Wanted, 200 a year: the frame that holds a drone's tilting camera from above and from both sides.

Datum: floor z = 0, centre line y = 0; the frame's mid-plane is x = 0, with the tail toward +x.

- Above, it is screwed to a nylon carrier behind it by 2.2 mm screws at y = −44, 0 and 44, z = 113. It also closes two pockets in the carrier, between y = −36 and −6 and between y = 6 and 36, both from z = 111 to 116; each needs a vent through the frame. Damper eyes pass just over it, so it may not rise above z = 119.
- At each side it carries a pivot support behind it, between y = 54 and 61, by 2.2 mm screws at y = ±57.5, z = 74 and 80.
- The tilt axis runs along y at x = 17, z = 77. The camera, 95 mm wide, swings through the frame's plane and reaches z = 106 at most.
- Payload 500 g; 54 N in a hard landing.
- Outdoor use. It belongs to the sprung mass, so every gram counts.

All screws lie in one plane, so a flat piece will do, and the laser cuts it from 7075 sheet in a single pass with no bend. Shaped like an inverted U, it leaves the middle free for the camera.

The legs are 7 mm wide, the width of the pivot supports, and leave 108 mm between them. The bar is 10 mm high with its underside at z = 108, 2 mm above the camera's highest point.

Thickness follows from the landing. The payload hangs 17 mm behind the plate, so each leg is bent by 27 N × 17 mm = 459 N mm. At a screw hole only 4.6 mm of width is left. With 2 mm sheet that makes 459/(4.6 × 2²/6) = 150 MPa, against a yield of 503 MPa. The rest of the margin serves stiffness, since a limp leg would let the camera shake.

The inner corners have a 2.5 mm radius, where leg and bar meet. All holes are 2.4 mm. The one at y = −13, z = 113 vents the pocket on that side. The other pocket has no vent as drawn, and would hold any water that creeps in: a second hole must be added at y = 13, z = 113. Black anodising protects the sheet.

The part in OpenSCAD (millimetres):

```openscad
// Yoke. Drawn flat: x runs across the aircraft, along the brief's y, and y upward; z = 0 is the front face, at the brief's x = -1.

$fn = 96;
eps = 0.01;

M2_CLEAR = 2.4;
YOKE_T = 2;
YOKE_HALF = 61;
YOKE_TOP = 118;
YOKE_BAR = 10;
YOKE_LEG = 7;
YOKE_END = 71;
YOKE_ROUND = 7;
YOKE_SCREW_Y = 44;
TILT_Z = 77;
BLOCK_SCREWS = 6;
YOKE_VENT_Y = -13;
YOKE_HOLES = [
    for (y = [-YOKE_SCREW_Y, 0, YOKE_SCREW_Y]) [y, YOKE_TOP - YOKE_BAR / 2],
    for (s = [-1, 1], k = [-1, 1]) [s * (YOKE_HALF - YOKE_LEG / 2), TILT_Z + k * BLOCK_SCREWS / 2]
];

inner = YOKE_HALF - YOKE_LEG;
under = YOKE_TOP - YOKE_BAR;
inner_round = 2.5;
end_round = 1;

// An upright panel from y = bottom to y = top, its two top corners rounded.
module arch(half, bottom, top, r) {
    hull() {
        for (s = [-1, 1])
            translate([s * (half - r), top - r])
                circle(r);
        translate([-half, bottom])
            square([2 * half, 1]);
    }
}

module outline() {
    // rounds the ends of the legs
    offset(r = end_round) offset(delta = -end_round)
        difference() {
            arch(YOKE_HALF, YOKE_END, YOKE_TOP, YOKE_ROUND);
            arch(inner, YOKE_END - eps, under, inner_round);
        }
}

difference() {
    linear_extrude(YOKE_T)
        outline();
    for (p = concat(YOKE_HOLES, [[YOKE_VENT_Y, YOKE_TOP - YOKE_BAR / 2]]))
        translate([p[0], p[1], -eps])
            cylinder(h = YOKE_T + 2 * eps, d = M2_CLEAR);
}
```
